Part: the cross piece between the drawer and the cupboard door of a bedside cabinet. Positions run from the cabinet's middle (x), the sides' front edges (y) and the floor (z).

Requirements:
- Span the sides, 336 mm apart.
- Carry two drawer glides on its upper face at z 499, in the corners, y 3 to 53; up to 61 N each.
- Clear the door's body, which reaches z 476.5, by 2.5 mm.
- Carry a drawer stop at the middle of its rear face. A tugged drawer presses the stop forwards with 200 N. The drawer back is 266 mm behind the front edges when shut; the stop is 8 mm thick, and at least 180 mm of travel must remain.
- Carry a door-stay track underneath, y 20.5 to 49.5, with screws at x -128, -53 and 22, y 42.5. A forced door pulls on it with 300 N.
- 1,200 are needed each year, for heated bedrooms.

Drawer and door fix the height at 20 mm, from z 479 to 499. The depth is mine to choose. The track needs 49.5 mm and the glides 53 mm, while the drawer's travel allows up to 78 mm. I take 55 mm, which gives 203 mm of travel.

A planed beech strip does the job. The 200 N tug at mid-span bends it at about 2 MPa (200 × 336 / 4 on the drilled section).

Each end has two 8 mm dowel holes, 28 mm apart, bored in a jig. They differ by 2 mm in height, and the pair sits 2 mm nearer the front than the rail's middle line, so the rail goes in one way only and the screw holes end up where they belong.

The stop's pilot hole is 2.8 mm wide and runs 35 mm in from the rear face. The three track pilots go up 16 mm and leave 4 mm below the drawer's side of the rail. The long edges are eased to 1 mm.

CAD program (FreeCAD, mm):

```python
"""Drawer rail. The origin is its middle, 27.5 mm behind the sides' front edges and 489 mm above the floor."""

from math import cos, radians, sin, sqrt

import FreeCAD as App
import Part
from FreeCAD import Vector

INNER = 336
BOARD = 20
HALF = INNER / 2
GLUE_ROOM = 0.5
EASE_R = 1
MID_W = 55
DOWEL_D, DOWEL_L = 8, 32
DOWEL_DEPTH = DOWEL_L / 2 + GLUE_ROOM
PILOT = {3: 2.1, 3.5: 2.5, 4: 2.8}
PILOT_DEPTH = 16
RAIL_PILOT_DEPTH = 35
MID_DOWELS = [(-16, 1), (12, -1)]
HINGE_X = 177
HINGE_Y = -5
SWING = radians(120)
STAY_L = 220
STAY_X, STAY_Y, TRACK_Y = 82, 23, MID_W / 2
TRACK_FLANGE = 15
TRACK_HOLES = (-150, -75, 0)
PIVOT_X = HINGE_X + (STAY_X - HINGE_X) * cos(SWING) - (STAY_Y - HINGE_Y) * sin(SWING)
PIVOT_Y = HINGE_Y + (STAY_X - HINGE_X) * sin(SWING) + (STAY_Y - HINGE_Y) * cos(SWING)
STUD_OPEN = PIVOT_X - sqrt(STAY_L ** 2 - (TRACK_Y - PIVOT_Y) ** 2)


def rail(width, height, dowels):
    """A planed strip, dowelled at both ends."""
    strip = Part.makeBox(INNER, width, height, Vector(-HALF, -width / 2, -height / 2))
    long_edges = [e for e in strip.Edges if e.BoundBox.XLength > INNER / 2]
    strip = strip.makeFillet(EASE_R, long_edges)
    holes = []
    for y, z in dowels:
        holes.append(Part.makeCylinder(DOWEL_D / 2, DOWEL_DEPTH, Vector(-HALF, y, z), Vector(1, 0, 0)))
        holes.append(Part.makeCylinder(DOWEL_D / 2, DOWEL_DEPTH, Vector(HALF, y, z), Vector(-1, 0, 0)))
    return strip.cut(holes)


# For the drawer stop's screw, in the rear face
stay_pilot = Part.makeCylinder(
    PILOT[4] / 2, RAIL_PILOT_DEPTH, Vector(0, MID_W / 2, 0), Vector(0, -1, 0)
)
track_pilots = [
    Part.makeCylinder(PILOT[3] / 2, PILOT_DEPTH, Vector(STUD_OPEN + x, TRACK_FLANGE, -BOARD / 2))
    for x in TRACK_HOLES
]

result = rail(MID_W, BOARD, MID_DOWELS).cut([stay_pilot] + track_pilots)
Part.show(result)
```
